This brace ties the equipment plate of a hovering platform up to one of its hinge blocks. Its upper end is screwed against the flat underside of an ear with one M5 thread; take that hole as the datum. Its lower end lies on top of the plate, 69 mm below the ear's face and 146 mm away, on a 5.5 mm hole. A round foot, 38 mm across, hangs beside the ear: its axis is 36 mm behind the datum, 16° off the brace's line. Payload, electrics and tether pull the lower end down with 85 N, and braces opposite hold the plate from moving sideways. The brace also carries a rotor's speed controller, 44 × 24 × 10 mm, with two M3 threads 30 mm apart, out in the moving air. 48 a year.

Two level faces joined by a slope make a strip with two bends, so I laser cut it from 5052 sheet, which bends without cracking, and fold it on the brake.

It is 32 mm wide, enough to back the 24 mm controller, and 2.5 mm thick. The pull runs from screw to screw at about 205 N, and the upper bend lies 7.5 mm off that line. On 33 mm³ that gives some 46 MPa, against about 190 MPa yield.

The upper tab runs 11 mm past its hole and stays over 4 mm clear of the foot. The bends lie 18 mm from the upper hole and 14 mm from the lower one, leaving room for screw head and nut. The slope between them falls at 30°. Two 3.4 mm holes, 30 mm apart, hold the controller there, where air passes both it and the strip.

The model, in build123d:

```python
"""Short brace. X runs from the upper hole's axis toward the lower hole, Z points up, and z = 0 lies 15 mm above the ear's face."""

import math
from build123d import *

ARM_Z = 821
CLEAR = {3: 3.4, 4: 4.5, 5: 5.5, 6: 6.6, 8: 9, 10: 11}
FORK = 8
LUG_T = 7
PLATE_T = 2
PLATE_Z = 735
PLATE_TOP = PLATE_Z + PLATE_T
BRACE_W, BRACE_T, BRACE_BEND, BRACE_TAB, BRACE_KNEE, BRACE_FOOT = 32, 2.5, 3, 11, 18, 14
BRACE_SPANS = (146, 178)
ESC_BOLT = 15
ESC_ALONG = 48
UP = (0, 0, 1)
BASE = (Align.CENTER, Align.CENTER, Align.MIN)
CUT = Mode.SUBTRACT


def aim(at, along):
    """A place whose Z points along a direction."""
    return Plane(origin=at, z_dir=along).location


def boss(at, along, d, length, mode=Mode.ADD):
    with Locations(aim(at, along)):
        Cylinder(d / 2, length, align=BASE, mode=mode)


def hole(at, along, d, depth):
    boss(at, along, d, depth, CUT)


def near(vertices, *points):
    return [min(vertices, key=lambda v: math.hypot(v.X - x, v.Y - y)) for x, y in points]


def bent_strip(line, thickness, radius, width):
    """A strip bent along a centre line of (x, z), with an inside radius at each corner."""
    points = [Vector(*p) for p in line]
    ways = [(b - a).normalized() for a, b in zip(points, points[1:])]
    joints = list(zip([ways[0], *ways], [*ways, ways[-1]]))
    mitres = [Vector(-(a + b).Y, (a + b).X) * (thickness / 2 / (1 + a.dot(b))) for a, b in joints]
    with BuildSketch(Plane.XZ, mode=Mode.PRIVATE) as edge:
        Polygon(*[p - m for p, m in zip(points, mitres)], *[p + m for p, m in zip(points, mitres)][::-1], align=None)
        for p, m, (a, b) in list(zip(points, mitres, joints))[1:-1]:
            inner = m if a.cross(b).Z > 0 else -m
            fillet(near(edge.vertices(), tuple(p + inner)[:2]), radius)
            fillet(near(edge.vertices(), tuple(p - inner)[:2]), radius + thickness)
    extrude(edge.sketch, width / 2, both=True)


BRACE_HIGH, BRACE_LOW = -FORK - LUG_T - BRACE_T / 2, PLATE_TOP - ARM_Z + BRACE_T / 2
BRACE_LINES = [[(-BRACE_TAB, BRACE_HIGH), (BRACE_KNEE, BRACE_HIGH), (span - BRACE_FOOT, BRACE_LOW), (span + BRACE_TAB, BRACE_LOW)] for span in BRACE_SPANS]
BRACE_SLOPES = [Pos(BRACE_KNEE, 0, BRACE_HIGH) * Rot(0, math.degrees(math.atan2(BRACE_HIGH - BRACE_LOW, span - BRACE_FOOT - BRACE_KNEE)), 0) for span in BRACE_SPANS]
kind = 0

with BuildPart() as brace:  # from the screw in the hinge block's ear
    bent_strip(BRACE_LINES[kind], BRACE_T, BRACE_BEND, BRACE_W)
    for x, z in ((0, BRACE_HIGH), (BRACE_SPANS[kind], BRACE_LOW)):
        hole((x, 0, z - 3), UP, CLEAR[5], 6)
    with Locations(BRACE_SLOPES[kind]):
        for x in (ESC_ALONG - ESC_BOLT, ESC_ALONG + ESC_BOLT):
            hole((x, 0, -3), UP, CLEAR[3], 6)

result = brace.part
```
